Design the longer of two lengths that are joined end to end to make a gantry robot's beam. Taking x from the robot's middle, it runs from the joint at -1,650 mm to an end plate at 3,081 mm; the other length will be cut from whatever section is chosen here. Pillars support the beam at x = ±2,250 mm, and guide rails run on top, 145 mm each side of its centreline. There is 310 mm of height for it. The moving robot brings 5.65 kN and a little over 2 kNm of twist. On the rear face, at heights above the underside, come M10 screws for five brackets (x = -1,295, -320, 655, 1,630, 2,605; 92 and 167 mm high) and a connection plate (x = -112, 128; 60 and 120 mm), and M6 earth screws at x = 220 (60 mm), 50 and 2,000 (240 mm). Yearly need: 100.

Sag and twist under the moving load matter more than strength, so I want a closed section that nearly fills the height. Hollow section of 406.4 × 304.8 × 15.9 mm has a second moment of about 3.1×10⁸ mm⁴. At mid-span it sags 5,650 × 4,500³ / (48 × 210,000 × 3.1×10⁸) = 0.165 mm. The width puts material under both rails, with 58 mm to spare outside each rail's centreline.

The piece is S355, sawn to 4,731 mm, and welds readily to its other length and to the end plate.

Everything on the rear face screws straight into the wall. At 15.9 mm it gives an M10 thread nearly 1.6 diameters, so no nuts are needed inside a tube nobody can reach into. There are 14 M10 and three M6 threads, cut after welding so that they share one zero.

The part in CadQuery (millimetres):

```python
"""Right beam. x counts from the robot's middle; z = 0 is at half the beam's height, 152.4 above its underside."""

import cadquery as cq

MEDIUM = 3.04
BEAM_UNDERSIDE = 1750
BEAM_W, BEAM_H, BEAM_R = 406.4, 304.8, 32
BEAM_WALL = 15.875
BEAM_HALF = 3081
SEAM_X = -1650  # two lengths, butt welded near a column and ground flush, as the saw ends at 6 m
BEAM_Z = BEAM_UNDERSIDE + BEAM_H / 2

# Holes in the beam's back are listed as (x, height above the floor).
TROUGH_FLOOR = 1840
TROUGH_L, TROUGH_H, TROUGH_START = 1950, 150, -2720
TROUGHS = [TROUGH_START + k * TROUGH_L for k in range(3)]
OUTRIGGERS = [trough + x for trough in TROUGHS for x in (450, 450 + TROUGH_L / 2)]
OUTRIGGER_BOLTS = [(x, TROUGH_FLOOR - MEDIUM + z) for x in OUTRIGGERS for z in (5, 80)]
PANEL_Z = (1400, 1900)
PANEL_X = 8
PANEL_BOLTS = [(PANEL_X + x, PANEL_Z[0] + z) for x in (-120, 120) for z in (410, 470)]
BEAM_EARTHS = [(220, 1810)] + [(trough + 900 - 80, TROUGH_FLOOR + TROUGH_H) for trough in TROUGHS]


def bar(w, h, r):
    """A rounded bar along x, as long as the beam."""
    return (
        cq.Workplane("YZ", origin=(SEAM_X, 0, 0))
        .rect(w, h)
        .extrude(BEAM_HALF - SEAM_X)
        .edges("|X")
        .fillet(r)
    )


def drills(seats, d):
    """Holes through the back wall, for the seats that lie on this length of beam."""
    mine = [(x, z - BEAM_Z) for x, z in seats if SEAM_X < x < BEAM_HALF]
    return (
        cq.Workplane("XZ", origin=(0, BEAM_W / 2, 0))
        .pushPoints(mine)
        .circle(d / 2)
        .extrude(BEAM_WALL)
    )


beam = (
    bar(BEAM_W, BEAM_H, BEAM_R)
    .cut(bar(BEAM_W - 2 * BEAM_WALL, BEAM_H - 2 * BEAM_WALL, BEAM_R - BEAM_WALL))
    .cut(drills(OUTRIGGER_BOLTS + PANEL_BOLTS, 10))
    .cut(drills(BEAM_EARTHS, 6))
)

result = beam
```
